- Job: a post that holds the top deck of a small camera quadcopter 27 mm above its bottom plate.
- Below: a 2.5 mm plate with a 2.2 mm hole. An M2x6 screw comes up through it, so 3.5 mm of the screw enters the post.
- Above: the deck is held by an M2 screw in the same way.
- Room: most posts stand on a ring 4.8 mm wide. Its inner edge is the duct, so nothing may overhang there. The hole's centre is 2 mm from that edge.
- Load: the worst pair carries a camera and battery, 3.4 N together, plus knocks in a crash.
- Outdoor use, and mass counts.
- 36,000 a year.

The post has to fit a narrow ring and still hold a thread at each end. With the hole 2 mm from the duct's edge, a 3.5 mm round post stays 0.25 mm clear of it. That leaves 0.75 mm of wall outside an M2 thread.

A wall that thin wants a strong alloy, so it is 7075-T6, turned from bar. Each end is faced to give the 27 mm length, and has a 0.2 mm chamfer. Static load is trivial: 1.7 N on 6.5 mm² at the thread. Side knocks matter more, and the tapped ends keep 89 % of a solid bar's bending stiffness.

The threads are 6 mm deep in holes drilled 7.5 mm, so a 6 mm screw cannot bottom even with a thinner deck. The middle stays solid. Both ends are the same, so the post goes in either way up.

CAD program (FreeCAD, mm):

```python
"""Standoff."""

import math
import FreeCAD as App
import Part
from FreeCAD import Vector

M2 = 2
M2_CORE = 1.6
POST_D, POST_H, POST_CHAMFER = 3.5, 27, 0.2
POST_THREAD, POST_DRILL = 6, 7.5


def drilled(diameter, depth):
    """A blind hole from z = 0 upward, with the drill's 118 degree point."""
    point = Part.makeCone(diameter / 2, 0, diameter / 2 / math.tan(math.radians(59)), Vector(0, 0, depth))
    return Part.makeCylinder(diameter / 2, depth).fuse(point)


def tapped(thread, depth):
    """The same for an M2 hole with its thread."""
    return drilled(M2_CORE, depth).fuse(Part.makeCylinder(M2 / 2, thread)).removeSplitter()


post = Part.makeCylinder(POST_D / 2, POST_H)
post = post.makeChamfer(POST_CHAMFER, [e for e in post.Edges if isinstance(e.Curve, Part.Circle)])
hole = tapped(POST_THREAD, POST_DRILL)
post = post.cut(hole)
post = post.cut(hole.mirror(Vector(0, 0, POST_H / 2), Vector(0, 0, 1)))

result = post
Part.show(result)
```
